The stationary half of a 76 mm outrunner motor for a spraying drone. Heights are from the lid that it stands on.

The lid sends up four M4 screws on a 32 mm circle, reaching 7 mm above its face. Two 8 x 19 x 6 ball bearings carry the shaft, the lower at 3 to 9 mm and the upper at 17.5 to 23.5; both are bonded in. A circlip under the lower bearing pulls on its inner ring with the rotor's lift, 82 N at most. The stator has a 25.04 mm bore, is 15 mm high and starts at 7.5; its windings hang 3 mm below it, from 22.5 to 29.5 mm radius. It reacts 2.5 N m.

The turning magnet ring, 70 mm inside and 76 outside, begins at 6 mm. Three 3.7 mm leads at 5 mm pitch leave toward -x at 2.7 mm height. Air must reach the windings. Volume: 1,800 a year.

Both bearings and the stator must share one axis, so this is a turned part, in 6061 for weight and heat flow. A 25 mm tube carries the stator outside and the bearings inside, with about 3 mm of wall at the seats.

The seats are 19.02 mm, a slip fit for bonding. Between them the bore narrows to 16.5 mm. Lift pushes the lower bearing up against that shoulder, so the bond does not carry the 82 N.

A 40 mm hub, 7.5 mm high, seats the stator and gives the M4 screws full thread. Outside it the floor drops to 2.5 mm, leaving 2 mm under the windings. The rim stops at 5 mm, 1 mm below the magnet ring.

A 16 mm notch at -x lets out the leads, whose bundle is 13.7 mm wide. Eleven milled openings, 2 mm high, let air through the rim. The bearing seats are plugged during clear anodising to keep their size.

CAD program (FreeCAD, mm):

```python
"""Motor base."""

import FreeCAD as App
import Part
from FreeCAD import Vector

LEAD_IN = 0.5
EDGE_BREAK = 0.3
BOX_BLEND = 3.2
MOTOR_D = 76
MOTOR_PCD = 32
BASE_T, BASE_RIM_H, RIM_BORE, BASE_HUB_D, BASE_HUB_H, SPIGOT_D, SPIGOT_H = 2.5, 5, 71, 40, 7.5, 25, 23.5
BEARING_D = 19
BEARING_W = 6
BEARING_SEAT_D = BEARING_D + 0.02  # a slip fit for retaining compound
LOWER_BEARING_Z, BASE_BORE, NOTCH_W, NOTCH_R = 3, 16.5, 16, 23
VENTS = 12
BASE_VENT_Z = 1.8
VENT_H = 2
VENT_R = 41.5
VENT_CUTTER = 16

UP = Vector(0, 0, 1)
BASE_VENT_ANGLES = [a for a in range(0, 360, 360 // VENTS) if a != 180]
MOTOR_HOLE_ANGLES = [45 + 90 * i for i in range(4)]


def bores(d, depth, radius, z, angles):
    cutter = Part.makeCylinder(d / 2, depth, Vector(radius, 0, z))
    return [cutter.rotated(Vector(0, 0, 0), UP, a) for a in angles]


seat, r, rim, c, e = BEARING_SEAT_D / 2, MOTOR_D / 2, RIM_BORE / 2, LEAD_IN, EDGE_BREAK
lower, upper = LOWER_BEARING_Z + BEARING_W, SPIGOT_H - BEARING_W
profile = [
    (seat + c, 0), (r - e, 0), (r, e), (r, BASE_RIM_H - e), (r - e, BASE_RIM_H), (rim + e, BASE_RIM_H), (rim, BASE_RIM_H - e), (rim, BASE_T),
    (BASE_HUB_D / 2, BASE_T), (BASE_HUB_D / 2, BASE_HUB_H), (SPIGOT_D / 2, BASE_HUB_H), (SPIGOT_D / 2, SPIGOT_H - c),
    (SPIGOT_D / 2 - c, SPIGOT_H), (seat + c, SPIGOT_H), (seat, SPIGOT_H - c), (seat, upper), (BASE_BORE / 2, upper),
    (BASE_BORE / 2, lower), (seat, lower), (seat, c)]
# the profile stands on the -x side, so the notch removes the seam of the rim
points = [Vector(-x, 0, z) for x, z in profile]
base = Part.Face(Part.makePolygon(points + points[:1])).revolve(Vector(0, 0, 0), UP, 360)

motor_holes = bores(4, BASE_HUB_H, MOTOR_PCD / 2, 0, MOTOR_HOLE_ANGLES)

notch = Part.makeBox(MOTOR_D / 2, NOTCH_W, BASE_RIM_H, Vector(-NOTCH_R - MOTOR_D / 2, -NOTCH_W / 2, 0))
notch = notch.makeFillet(BOX_BLEND, [edge for edge in notch.Edges if abs(edge.Length - BASE_RIM_H) < 1e-6])

vents = bores(VENT_CUTTER, VENT_H, VENT_R, BASE_VENT_Z, BASE_VENT_ANGLES)

result = base.cut(motor_holes + [notch] + vents)
Part.show(result)
```
